A gearmotor lies in two saddles inside a dry plastic housing and drives a pool robot's right track. The saddles and a shaft bearing hold it in line; this part only stops it from turning. Datum: the centre of the gearbox's face, with the shaft pointing outward.

- Gearbox: 36 mm across. A boss on its face is 22 across and 2.5 high. Four M3 threads lie on a 28 mm circle, at 45° to the vertical.
- Housing wall: 5 mm outward of the face. The part and its screw heads must fit in between.
- Saddles: open at the top. A rib in the housing's cover stands 0.3 above the gearbox and keeps it down when the torque lifts it.
- Two posts in the housing: tops 7.35 below the shaft's axis, 16 behind the face, 28 and 42 ahead of the axis. Each has a 2.8 pilot hole.
- Torque: 1.5 N m, 2 N m at stall, both ways.
- It must not force the motor out of line.
- Dry air with a desiccant.
- 30,000 a year.

Five millimetres in front of the gearbox leave no room for a plastic flange. Sheet steel of 1.2 mm with 2.4 mm screw heads takes 3.6 mm. Zinc is protection enough in a dry housing.

The bracket is one plate with one bend. The upright part has a 22.1 mm hole for the boss and four holes for the M3 screws. Its foot turns back under a 1.2 mm inside radius and lies on the two posts, where 3.9 mm holes leave play for 3.5 mm screws. The motor therefore settles in its saddles before the screws are tightened.

At stall the posts take 2,000/35 = 57 N together. Taken as a plain cantilever of 14.8 mm and 26 mm wide, the foot bends at about 135 MPa, which is little margin for this soft sheet but occurs only at stall. A relief beside the bend keeps it from tearing. At this volume a progressive die blanks, pierces and bends it.

The part in build123d (millimetres):

```python
"""Right motor bracket. The origin is the centre of the gearbox's face: z runs outward along the shaft, x ahead and y up."""

import math
from build123d import *

CUT = Mode.SUBTRACT
BIG, BIG_SHORT, MIDDLE, SMALL = (4.2, 16, 8, 3.4), (4.2, 13, 8, 3.4), (3.5, 13, 6.6, 2.8), (2.9, 9.5, 5.5, 2.4)
CLEAR = {BIG: 4.6, BIG_SHORT: 4.6, MIDDLE: 3.9, SMALL: 3.2}
AXLE_Z = 69
MODULE = 2
RING_TEETH = 53
PINION_TEETH = 13
CENTRES = MODULE * (RING_TEETH - PINION_TEETH) / 2
DRIVE_ANGLE = 15
DRIVE_Z = AXLE_Z + CENTRES * math.sin(math.radians(DRIVE_ANGLE))
GEAR_D = 36
GEAR_BOSS = (22, 2.5)
GEAR_PCD = 28
BRACKET_T, BRACKET_R, BRACKET_FOOT, BRACKET_REACH, BRACKET_Z = 1.2, 1.2, 26, (22, 48), 72
BRACKET_SCREWS = [(16, 28), (16, 42)]  # behind the gearbox's face, ahead of its axis


def shape(points, plane=Plane.XY):
    """A closed sketch on a plane."""
    flat = [Vector(*p[:2]) for p in points]
    stops = []
    for k, p in enumerate(points):
        here, how = flat[k], p[2] if len(p) > 2 else 0
        if how == "arc" or not how:
            stops.append((here, how))
            continue
        back, on = (flat[k - 1] - here).normalized(), (flat[(k + 1) % len(flat)] - here).normalized()
        half = math.acos(back.dot(on)) / 2
        stops += [(here + back * (how / math.tan(half)), 0), (here + (back + on).normalized() * (how / math.sin(half) - how), "arc"), (here + on * (how / math.tan(half)), 0)]
    edges = []
    for k, (here, how) in enumerate(stops):
        (ahead, next_how), behind = stops[(k + 1) % len(stops)], stops[k - 1][0]
        if how:
            edges.append(Edge.make_three_point_arc(behind, here, ahead))
        elif not next_how:
            edges.append(Edge.make_line(here, ahead))
    face = Face(Wire(edges))
    return (face if face.normal_at().Z > 0 else -face).moved(plane.location)


def lengthwise(x):
    """The plane at x, drawn in y and z."""
    return Plane.YZ.offset(x)


def pointing(at, way):
    """The place whose z axis points that way."""
    return Plane(at, x_dir=(1, 0, 0) if abs(way[0]) < 0.5 else (0, 1, 0), z_dir=way).location


def polar(r, degrees):
    return r * math.cos(math.radians(degrees)), r * math.sin(math.radians(degrees))


def bracket_plate():
    """The upright part of a bracket, with a relief beside the bend."""
    half, (near, far) = GEAR_D / 2 - 2, BRACKET_REACH
    root = BRACKET_T + BRACKET_R - DRIVE_Z + BRACKET_Z
    return [(-half, -half, 9), (half + 2, -half, 3), (half + 2, root + 2, 1.5), (near, root + 2, 1.5), (near, root), (far, root), (far, root + 9, 3), (half, half, 6), (-half, half, 9)]


side = 1

t, r, (near, far), drop = BRACKET_T, BRACKET_R, BRACKET_REACH, DRIVE_Z - BRACKET_Z
with BuildPart() as bracket:
    extrude(shape([(u, side * v, *k) for u, v, *k in bracket_plate()]), t)
    top = side * (t + r - drop)
    bend = [(top, 0), (top, t), (side * -drop, t, r + t - 0.001), (side * -drop, -BRACKET_FOOT), (side * (t - drop), -BRACKET_FOOT), (side * (t - drop), 0, r - 0.001)]
    extrude(shape(bend, lengthwise(near)), far - near)
    Cylinder(GEAR_BOSS[0] / 2 + 0.05, 4 * t, mode=CUT)
    with Locations([(*polar(GEAR_PCD / 2, 45 + 90 * k), 0) for k in range(4)]):
        Cylinder(1.6, 4 * t, mode=CUT)
    with Locations([pointing((ahead, side * -drop, -behind), (0, 1, 0)) for behind, ahead in BRACKET_SCREWS]):
        Cylinder(CLEAR[MIDDLE] / 2, 4 * t, mode=CUT)

result = bracket.part
```
